For the gearbox of a robot's sweeping brush we need the lid, 400,000 a year. The datum is the brush spindle, x toward the motor; heights run from the case's outer floor to its rim at 12.8 mm. The plastic spindle, 8 mm at the rim and tapering 0.6° per side, leaves through the lid and turns at 150 rpm with up to 0.1 N m. Gears run on 2 mm steel pins at (12.5, 5.8) and (25.0, 0), which end at height 14; their gears end at 12.5 and 9.0. The motor pinion at (38.8, 0) ends at 5.5 and must not creep off. Case rooms, one round each of these four axes, have 11.5 mm radius at the rim, the pinion's 11.8. Screws pass at (26, ±17), 2.9 mm, and (38.8, -14.6), 2.2 mm. Outside, the spindle's outlet fits a 12.2 mm hole in the robot's floor, whose face is at height 17.8; the brush's hub begins at 19.3. Dust and hair abound.

The spindle needs a bearing, and 150 rpm with a light load doesn't justify a bought one. Moulded in acetal, the lid is the bearing itself. Its bore tapers with the spindle, so the gap stays about 0.13 mm per side along 5 mm of length. The boss round it is 12 mm across, fills the hole in the robot's floor and ends at 18.3, just past the floor's face. That gap alone doesn't keep hair out: at 0.05 to 0.1 mm it's thinner than the gap and can work its way in to the gears. So a felt ring, 8 mm inside, 11 mm outside and 1.5 mm thick, is slipped over the spindle before the brush's hub goes on, which squeezes it to 1 mm against the end of the boss. If soft felt presses back with 0.1 N/mm² on its 45 mm², at a friction of 0.3 and a mean radius of 4.75 mm, it drags with about 6 N mm, little beside the spindle's 100. The ring is a piece of its own; the model below leaves the room for it.

The plate is 1.8 mm thick, and a tapered lip 3 mm deep centres it in the case. One pin has a round seat of 2.05 mm. The other has a slot 0.4 mm longer, pointing at the first, so a difference in shrinkage can't jam the lid.

A boss reaches down to 9.2 to hold the lower gear in place. A 2.6 mm post reaches to 5.9, 0.4 mm from the motor pinion, and stops it from creeping off its shaft.

The model, in FreeCAD:

```python
"""Side gear lid."""

import math
import FreeCAD as App
import Part
from FreeCAD import Vector

THIN = 1.8
DRAFT, DEEP = 1, 0.6  # degrees: short faces, deep faces
PASS, SMALL_PASS = 3.2, 2.5
PINION = (0.6, 12, 0.3)
WHEEL = (0.6, 34, -0.3)
FACE = 3
FIRST_TIER = 2.3
GEAR_LENGTH = 6.7
GEAR_PIN = 2
GEAR_BOSS = 4.6
GEAR_ROOM = 11.4
LID_LIP = 3
PIN_ROOM, PIN_SLOT = GEAR_PIN + 0.05, 0.4  # a pin's seat in a lid, and how much longer it is as a slot
DISH_Z = 58.5
SIDE_Z = 40.7
SIDE_DEEP = 12.8
SIDE_LUGS = [(26, 17), (26, -17)]
SIDE_EAR = (38.8, -14.6)
SIDE_ANGLES = (25, -25, 0)  # from the spindle to the motor
SPINDLE_D = 8


def slope(degrees):
    return math.tan(math.radians(degrees))


def polar(r, degrees, about=(0, 0)):
    return about[0] + r * math.cos(math.radians(degrees)), about[1] + r * math.sin(math.radians(degrees))


def centres(a, b):
    return a[0] * (a[1] + b[1]) / 2


STAGE = centres(PINION, WHEEL)
SIDE_TRAIN = [(0, 0)]
for angle in SIDE_ANGLES:
    SIDE_TRAIN.append(polar(STAGE, angle, SIDE_TRAIN[-1]))


def peg(at, d, z0, z1, draft=0):
    base, way, high = Vector(*at, z0), Vector(0, 0, math.copysign(1, z1 - z0)), abs(z1 - z0)
    if draft:
        return Part.makeCone(d / 2, d / 2 - high * slope(draft), high, base, way)
    return Part.makeCylinder(d / 2, high, base, way)


def bore(at, d, mouth, end, lead=0.4):
    """A hole with a lead-in at its mouth."""
    return turned([(0, mouth), (d / 2 + lead, mouth), (d / 2, mouth + math.copysign(lead, end - mouth)), (d / 2, end), (0, end)], at=at)


def section(points, y=0):
    """A face in an XZ plane."""
    return Part.Face(Part.makePolygon([Vector(x, y, z) for x, z in points + points[:1]]))


def bar(points, y0, y1):
    return section(points, y0).extrude(Vector(0, y1 - y0, 0))


def turned(points, start=0, end=360, at=(0, 0)):
    shape = section(points).revolve(Vector(0, 0, 0), Vector(0, 0, 1), end - start)
    shape.rotate(Vector(0, 0, 0), Vector(0, 0, 1), start)
    return shape.translated(Vector(*at, 0))


def case_lid(rooms, deep, first=1):
    """The lid of a gear case with rooms (centre, radius at height 0), open at the height deep. A tapered lip locates it inside the rim, from the room first on, where no gear is in the way."""
    wide = lambda r: 2 * (r + deep * slope(DEEP))
    outside = [peg(at, wide(r) - 0.2, deep, deep - LID_LIP, 7) for at, r in rooms[first:]]
    inside = [peg(at, wide(r) - 3.4, deep, deep - LID_LIP, -DRAFT) for at, r in rooms[first:]]
    inside.append(peg(rooms[first - 1][0], wide(rooms[first - 1][1]) + 1, deep, deep - LID_LIP, -DRAFT))
    lip = outside[0].multiFuse(outside[1:]).cut(inside)
    return [peg(at, wide(r) + 2 * THIN, deep, deep + THIN) for at, r in rooms] + lip.Solids


def pin_slot(at, toward, mouth, end):
    """A pin's seat with a lead-in, drawn out along the line to another pin."""
    r, run = PIN_ROOM / 2, PIN_SLOT / 2
    side = [(r + 0.3, mouth), (r, mouth + 0.3), (r, end)]
    ends = [turned([(0, mouth), *side, (0, end)], a, a + 180, (0, y)) for a, y in ((0, run), (180, -run))]
    hole = bar(side + [(-x, z) for x, z in side[::-1]], -run, run).multiFuse(ends).removeSplitter()
    hole.rotate(Vector(0, 0, 0), Vector(0, 0, 1), 90 + math.degrees(math.atan2(toward[1] - at[1], toward[0] - at[0])))
    return hole.translated(Vector(*at, 0))


def pinion_keeper(at, deep):
    """A post of the lid that keeps the motor's pinion on its shaft."""
    return peg(at, 2.6, FIRST_TIER + FACE + 0.6, deep + 1, -DRAFT)


SIDE_ROOMS = [(at, GEAR_ROOM + 0.3 * (k == 3)) for k, at in enumerate(SIDE_TRAIN)]
SIDE_PINS = [SIDE_TRAIN[2], SIDE_TRAIN[1]]


def side_lugs(z0, z1):
    lugs = []
    for x, y in SIDE_LUGS:
        lugs.append(peg((x, y), 7.4, z0, z1))
        lugs.append(Part.makeBox(7.4, abs(y), z1 - z0, Vector(x - 7.4 / 2, min(y, 0), z0)))
    return lugs


top = SIDE_DEEP + THIN
gear_end = FIRST_TIER + GEAR_LENGTH + 0.2

# the spindle's boss ends 1 short of the brush's hub: a felt ring, 8 x 11 x 1.5, is squeezed between them
plates = case_lid(SIDE_ROOMS, SIDE_DEEP) + side_lugs(SIDE_DEEP, top)
plates += [
    peg(SIDE_EAR, 5.4, SIDE_DEEP, top),
    peg((0, 0), SPINDLE_D + 4, SIDE_DEEP, DISH_Z - SIDE_Z + 0.5, DEEP),
]
lid = plates[0].multiFuse(plates[1:]).removeSplitter()

lid = lid.multiFuse([
    peg(SIDE_PINS[0], GEAR_BOSS, gear_end, top, -DEEP),
    *(peg(at, 5, SIDE_DEEP + 1, top + 0.6, 20) for at in SIDE_PINS),
    pinion_keeper(SIDE_TRAIN[3], SIDE_DEEP),
]).removeSplitter()

# the lid's seats for the gears' pins: round at the locating pin, a slot at the other
lid = lid.cut([
    pin_slot(SIDE_PINS[0], SIDE_PINS[1], gear_end, 14.1),
    bore(SIDE_PINS[1], PIN_ROOM, SIDE_DEEP, 14.1, 0.3),
])

lid = lid.cut([
    peg((0, 0), SPINDLE_D + 0.25, SIDE_DEEP, 30, DEEP),
    peg((0, 0), SPINDLE_D + 1, SIDE_DEEP, SIDE_DEEP + 0.5, 45),
    peg(SIDE_EAR, SMALL_PASS, 0, 30),
    *(peg(at, PASS, 0, 30) for at in SIDE_LUGS),
])

result = lid.removeSplitter()
Part.show(result)
```
